This cover shields the video board of a 43 g quadcopter and carries its camera, and may take 20 N on top. From the board's centre and top face (x left, y aft, z up, mm), four 2.9 mm posts with 1.1 mm pilot holes stand 0.9 high, 18.4 out along x and y, and 40 mm propellers turn at x, y ±26.5; the camera, 14 wide and 13 high with its front face 1.5 ahead of the pivot, pivots on tapped M1.4 side holes at y -3.4, z 10.6, from level to 45° up, its 8 mm lens reaching 9.1 ahead of the pivot. An aerial on 1.13 mm coax with a 2 mm ferrule leaves upward at x 1.2, y 3.2, its plug meets a socket at x -11.3, y 7.2, the board sheds up to 5 W, and yearly need is 20,000.

Polypropylene with a 0.9 mm wall keeps the cover light and lets it give under a knock; the 20 N still needs a test. Its four feet have sockets that fit over the posts and locate it before the screws go in.

Two cheeks 14 mm apart hold the camera. The pivot screws sit in scoops with a 1.1 mm floor, thin enough to be pinched against the camera for friction; a curved spring washer under each head keeps up the pinch as the polypropylene creeps. Ribs inside stop the tilt at 0 and 45 degrees.

The window is an oval of 10.4 x 14.8 mm leaning back 33 degrees, long enough for the lens to swing through its range, with a relief behind the lower lip for the level position.

Arches beside the tail let air through, and the right one lets the aerial's plug out. A 1.09 mm keyhole in the roof grips the coax, and the ferrule catches under it.

Window, pivot holes and arches can't draw upward, so the mould has three slides.

The part in FreeCAD (millimetres):

```python
"""Canopy. The origin lies 16.1 mm below the centre of the video board's top face."""

import math
import FreeCAD as App
import Part
from FreeCAD import Vector

STACK_PATTERN = 26  # whoop board standard, turned 45 degrees
POST_R = STACK_PATTERN / math.sqrt(2)
DRAFT = 0.7
SLOT_H = 6.5
CRADLE_WALL = 0.9
DECK = CRADLE_WALL + SLOT_H  # underside of the frame's middle
RIB = 0.9
SEAT_T = 1.3
POST_D = 3
SEAT_Z = DECK + SEAT_T
DAMPER_FOOT = 1.6
DAMPER_HEAD = 1.4
BOARD_T = 1.0
FC_Z = SEAT_Z + DAMPER_FOOT
SPACER_H = 2.4
SPACER_Z = FC_Z + BOARD_T + DAMPER_HEAD
VTX_Z = SPACER_Z + SPACER_H
VTX_TOP = VTX_Z + BOARD_T
POST_TOP = VTX_TOP + 0.9  # the posts pass through both boards and enter the canopy's feet
SCREW_HOLE = 1.6
PIVOT_Y, PIVOT_Z = -3.4, 26.7
TILT_RANGE = (0, 45)
CAM_W = 14
CAM_FRONT = 1.5
LENS_D = 8
LENS_END = 9.1
CANOPY_WALL, CANOPY_Z, CANOPY_AXIS = 0.9, 17.6, -2
DOME = [  # height, then radii about the canopy's axis at every 30 degrees from the nose to the tail
    (CANOPY_Z, 14.0, 11.8, 10.4, 10.5, 11.5, 13.7, 16.0),
    (21, 13.7, 11.6, 10.2, 10.2, 11.1, 12.9, 15.0),
    (24.5, 13.0, 11.2, 10.0, 9.9, 10.6, 12.0, 13.7),
    (28, 10.8, 10.2, 9.7, 9.6, 10.0, 11.0, 12.1),
    (31.3, 8.5, 8.7, 9.1, 9.3, 9.4, 9.7, 10.2),
    (34, 6.7, 7.0, 8.1, 8.7, 8.4, 8.1, 8.2),
    (36, 5.2, 5.5, 6.6, 7.3, 6.7, 6.1, 6.0),
    (37.2, 3.5, 3.8, 4.6, 5.1, 4.6, 4.0, 3.8),
    (37.7, 1.6, 1.8, 2.1, 2.3, 2.1, 1.8, 1.6),
]
WINDOW_Y, WINDOW_Z, WINDOW_LEAN, WINDOW_W, WINDOW_L, WINDOW_RIM = -11.5, 30.4, 33, 10.4, 14.8, 0.8
SNOUT_DEPTH, SNOUT_FLARE = 5.5, 1.3
FOOT_T, FOOT_R, FOOT_ROOT, FOOT_BOSS, FOOT_HOLE = 1.3, 2.3, 5.6, 4.5, 1.6
LEG_TOE, LEG_TOP = 16.4, 24
CHEEK_X, CHEEK_T, CHEEK_LOW, CHEEK_SPAN = CAM_W / 2, 1.1, 21.6, (-9, 0.4)
CHEEK_RELIEF = [(1.4, 29.8), (-3.2, 20.6)]
SCOOP = [(-2.2, 29.6), (-4.6, 24.8)]  # ends of the recess that sinks each pivot screw
SCOOP_W = 4.2
ARCH = [(5.2, CANOPY_Z - 1), (3.2, 27.5), (6.6, 27.5), (11.2, CANOPY_Z - 1)]  # cooling arches beside the tail
ROOF_HOLE_Y, ROOF_HOLE_L, ROOF_HOLE_W = -0.6, 4.6, (2.2, 3.8)
CLEAT_AT, CLEAT_LOW, CLEAT_BOSS, CLEAT_THROAT, CLEAT_GRIP = (1.2, 3.2), 34.6, 2.8, 0.9, 0.04  # a keyhole at the roof hole's edge holds the antenna's cable behind the camera's sweep
LENS_ROOM = 0.4  # behind the window's lower lip
STOP_W, STOP_ARM = 1.4, 4  # how far the stops stand in from the cheeks, and from the pivot
COAX_D = 1.13
lean = lambda height, angle=DRAFT: height * math.tan(math.radians(angle))


def polygon(points, z):
    """A closed outline at height z."""
    return Part.makePolygon([Vector(x, y, z) for x, y in [*points, points[0]]])


def rectangle(x, y, width, length, z):
    """A rectangle at height z, from its low corner."""
    return polygon([(x, y), (x + width, y), (x + width, y + length), (x, y + length)], z)


def slot(a, b, radius, normal):
    """A slot's outline around the line from a to b."""
    along = (b - a).normalize() * radius
    side = normal.cross(along)
    return Part.Wire([
        Part.LineSegment(a - side, b - side).toShape(),
        Part.Arc(b - side, b + along, b + side).toShape(),
        Part.LineSegment(b + side, a + side).toShape(),
        Part.Arc(a + side, a - along, a - side).toShape(),
    ])


def tapered(outline, direction, taper):
    """The outline extruded, its walls leaning inwards by the taper."""
    end = outline.makeOffset2D(-lean(direction.Length, taper), 2).Wires[0]
    return Part.makeLoft([outline, end.translated(direction)], True, True)


def polar(shape, count):
    """Copies of the shape, evenly round the z axis."""
    return [shape.rotated(Vector(0, 0, 0), Vector(0, 0, 1), 360 * k / count) for k in range(count)]


def mirrored(shape):
    return shape.mirror(Vector(0, 0, 0), Vector(1, 0, 0))


def faired(rows):
    """The rows with one more between each two, on a smooth curve."""
    beyond = lambda end, next_one, third: [3 * a - 3 * b + c for a, b, c in zip(end, next_one, third)]
    more = [beyond(*rows[:3]), *rows, beyond(*rows[:-4:-1])]
    between = [[(9 * (b + c) - a - d) / 16 for a, b, c, d in zip(*more[k:k + 4])] for k in range(len(rows) - 1)]
    return [row for pair in zip(rows, between) for row in pair] + rows[-1:]


def dome(wall=0.0):
    """The canopy's smooth body, or with a wall the room in it."""
    rows = faired(DOME)
    sections = []
    for k, (z, *radii) in enumerate(rows):
        below, above = rows[max(k - 1, 0)], rows[min(k + 1, len(rows) - 1)]
        slopes = [math.atan2(a - b, above[0] - below[0]) for a, b in zip(below[1:], above[1:])]
        drop = wall * math.sin(sum(slopes) / len(slopes)) if k else wall
        radii = [r - (wall - drop * math.sin(s) * bool(k)) / math.cos(s) for r, s in zip(radii, slopes)]
        ring = [Vector(r * math.sin(math.radians(30 * i)), CANOPY_AXIS - r * math.cos(math.radians(30 * i)), z - drop) for i, r in enumerate(radii + radii[-2:0:-1])]
        curve = Part.BSplineCurve()
        curve.interpolate(Points=ring[6:] + ring[:6], PeriodicFlag=True, Parameters=[float(i) for i in range(13)])
        sections.append(Part.Wire([curve.toShape()]))
    return Part.makeLoft(sections, True, False, False, 8)


def oval(back, grow):
    """The window's outline, so far behind the rim and so much larger all round."""
    angle = math.radians(WINDOW_LEAN)
    centre = Vector(0, WINDOW_Y + back, WINDOW_Z)
    radius = WINDOW_W / 2 + grow[0]
    reach = Vector(0, math.sin(angle), math.cos(angle)) * (WINDOW_L / 2 + grow[1] - radius)
    return slot(centre - reach, centre + reach, radius, Vector(0, -math.cos(angle), math.sin(angle)))


def window():
    return Part.makeLoft([oval(-1, (0.02, 0.02)), oval(8, (-0.16, -0.16))], True, True)


def leg(inset=0.0):
    """The buttress over a side foot, or with an inset its hollow; the toe stays solid."""
    low = CANOPY_Z - bool(inset)
    toe = Vector(LEG_TOE - 3 * inset, 0, CANOPY_Z + FOOT_T - inset * 0.6)
    top = Vector(9.2 - inset, 0, LEG_TOP - inset * 0.6)
    sagitta = 13 - math.sqrt(13 ** 2 - ((top - toe).Length / 2) ** 2)
    bow = Vector(toe.z - top.z, 0, top.x - toe.x).normalize() * sagitta
    slope = Part.Arc(toe, (toe + top) * 0.5 + bow, top).toShape()
    rest = Part.makePolygon([top, Vector(6, 0, top.z), Vector(6, 0, low), Vector(toe.x, 0, low), toe])
    profile = Part.Face(Part.Wire([slope, *rest.Edges]))
    part = profile.translated(Vector(0, -FOOT_ROOT, 0)).extrude(Vector(0, 2 * FOOT_ROOT, 0))
    plan = polygon([(5, -FOOT_ROOT + inset), (POST_R, -FOOT_R + 0.3 + inset), (POST_R, FOOT_R - 0.3 - inset), (5, FOOT_ROOT - inset)], low)
    return part.common(tapered(plan, Vector(0, 0, LEG_TOP - low), 8))


def canopy_outside():
    snout = Part.makeLoft([oval(0, (WINDOW_RIM, WINDOW_RIM)), oval(SNOUT_DEPTH, (WINDOW_RIM + SNOUT_FLARE, WINDOW_RIM + 0.1))], True, True)
    web = polygon([(POST_R + 0.35, FOOT_R - 0.03), (5, FOOT_ROOT), (5, -FOOT_ROOT), (POST_R + 0.35, -FOOT_R + 0.03)], CANOPY_Z)
    foot = Part.makeCylinder(FOOT_R, FOOT_T, Vector(POST_R, 0, CANOPY_Z))
    foot = foot.fuse(Part.Face(web).extrude(Vector(0, 0, FOOT_T)))
    body = dome().fuse(snout)
    body = body.multiFuse(polar(foot, 4)).removeSplitter()
    return body.multiFuse(polar(leg(), 2)).removeSplitter()


def tilt_stops():
    """Ribs on the cheeks. The camera's front meets one pair with its top when level, the other with its bottom at full tilt."""
    most = math.radians(TILT_RANGE[1])
    stops = []
    for z, y, length in ((PIVOT_Z + 3, PIVOT_Y - CAM_FRONT - 0.03, 5), (CHEEK_LOW, PIVOT_Y - CAM_FRONT * math.cos(most) - STOP_ARM * math.sin(most) + RIB / 2, RIB)):
        plan = rectangle(CHEEK_X - STOP_W, y - length, STOP_W + 0.6, length, z)
        stop = tapered(plan, Vector(0, 0, DOME[-1][0] - CANOPY_Z), -0.55)
        stops += [stop, mirrored(stop)]
    camera = Part.makeBox(2 * CAM_W, CAM_W, CAM_W, Vector(-CAM_W, -CAM_FRONT, -CAM_W))
    camera.Placement = App.Placement(Vector(0, PIVOT_Y, PIVOT_Z), App.Rotation(Vector(1, 0, 0), -TILT_RANGE[1])) * camera.Placement
    return stops[0].multiFuse(stops[1:]).cut(camera)


def cheeks():
    """They grip the camera; their lower edges follow the scoops, so that the wall stays thin."""
    plan = rectangle(CHEEK_X + lean(PIVOT_Z + 2 - CHEEK_LOW, 0.55), CHEEK_SPAN[0], 4, CHEEK_SPAN[1] - CHEEK_SPAN[0], CHEEK_LOW)
    cheek = tapered(plan, Vector(0, 0, DOME[-1][0] - CANOPY_Z), -0.55)
    corners = [*CHEEK_RELIEF, (CHEEK_RELIEF[0][0], CHEEK_RELIEF[1][1]), CHEEK_RELIEF[0]]
    relief = Part.Face(Part.makePolygon([Vector(-2 * CHEEK_X, y, z) for y, z in corners]))
    return cheek.fuse(mirrored(cheek)).cut(relief.extrude(Vector(4 * CHEEK_X, 0, 0)))


def lens_room():
    """It clears the front of the lens when the camera is level."""
    half, front = LENS_D / 2 + LENS_ROOM, PIVOT_Y - LENS_END - LENS_ROOM
    back = front + LENS_D / 2
    plan = polygon([(-half + 0.7, front), (half - 0.7, front), (half, front + 0.7), (half, back), (-half, back), (-half, front + 0.7)], PIVOT_Z + 1)
    return tapered(plan, Vector(0, 0, CANOPY_Z - PIVOT_Z - 1.5), -0.55)


def canopy_room():
    room = dome(CANOPY_WALL).multiFuse(polar(leg(CANOPY_WALL), 2))
    room = room.cut(cheeks())
    room = room.fuse(lens_room())
    room = room.cut(tilt_stops())
    cleat = Part.makeCone(CLEAT_BOSS / 2, CLEAT_BOSS / 2 + lean(3, 2), 3, Vector(*CLEAT_AT, CLEAT_LOW))
    return room.cut(cleat)


def side_cuts(side, reach=14):
    """The scoop, pivot hole and arch of one side."""
    ends = [Vector(CHEEK_X + CHEEK_T, y, z) for y, z in SCOOP]
    scoop = tapered(slot(*ends, SCOOP_W / 2, Vector(1, 0, 0)), Vector(reach - CHEEK_X - CHEEK_T, 0, 0), -2)
    pivot = Part.makeCylinder(SCREW_HOLE / 2, CHEEK_T + 1, Vector(CHEEK_X - 1, PIVOT_Y, PIVOT_Z), Vector(1, 0, 0))
    arch = Part.Face(Part.makePolygon([Vector(1, y, z) for y, z in [*ARCH, ARCH[0]]])).extrude(Vector(reach - 1, 0, 0))
    top = [e for e in arch.Edges if e.BoundBox.XLength > 1 and e.CenterOfMass.z > ARCH[1][1] - 0.01]
    arch = arch.makeFillet(1.75, top)
    cuts = scoop.multiFuse([pivot, arch])
    return mirrored(cuts) if side < 0 else cuts


def roof_hole():
    front, back = ROOF_HOLE_Y - ROOF_HOLE_L / 2, ROOF_HOLE_Y + ROOF_HOLE_L / 2
    corners = [Vector(x, y, 34.5) for x, y in ((-ROOF_HOLE_W[0] / 2, front), (ROOF_HOLE_W[0] / 2, front), (ROOF_HOLE_W[1] / 2, back), (-ROOF_HOLE_W[1] / 2, back))]
    radius = 0.9
    arcs = []
    for k, corner in enumerate(corners):
        a = (corners[k - 1] - corner).normalize()
        b = (corners[(k + 1) % 4] - corner).normalize()
        half = a.getAngle(b) / 2
        length = radius / math.tan(half)
        middle = (a + b).normalize() * (radius / math.sin(half) - radius)
        arcs.append((corner + a * length, corner + middle, corner + b * length))
    edges = []
    for k, arc in enumerate(arcs):
        edges += [Part.LineSegment(arcs[k - 1][2], arc[0]).toShape(), Part.Arc(*arc).toShape()]
    hole = tapered(Part.Wire(edges), Vector(0, 0, 4), -2)
    cable = Part.makeCylinder((COAX_D - CLEAT_GRIP) / 2, 4, Vector(*CLEAT_AT, 34.5))
    length = CLEAT_AT[1] - back + 0.7
    throat = Part.makeBox(CLEAT_THROAT, length, 4, Vector(CLEAT_AT[0] - CLEAT_THROAT / 2, CLEAT_AT[1] - length, 34.5))
    return hole.multiFuse([cable, throat])


def foot_bosses():
    boss = Part.makeCone(FOOT_BOSS / 2 - 0.05, FOOT_BOSS / 2, CANOPY_Z - VTX_TOP, Vector(POST_R, 0, VTX_TOP))
    return polar(boss, 4)


def foot_holes():
    hole = Part.makeCylinder(FOOT_HOLE / 2, CANOPY_Z + FOOT_T - VTX_TOP, Vector(POST_R, 0, VTX_TOP))
    socket = Part.makeCone(POST_D / 2 + 0.05, POST_D / 2 - 0.05, POST_TOP - VTX_TOP, Vector(POST_R, 0, VTX_TOP))  # the post's socket
    return Part.makeCompound(polar(hole.fuse(socket), 4))


canopy = canopy_outside().cut(canopy_room())
canopy = canopy.multiFuse(foot_bosses())
for cut in (window(), side_cuts(1), side_cuts(-1), roof_hole(), foot_holes()):
    canopy = canopy.cut(cut)

result = canopy
Part.show(result)
```
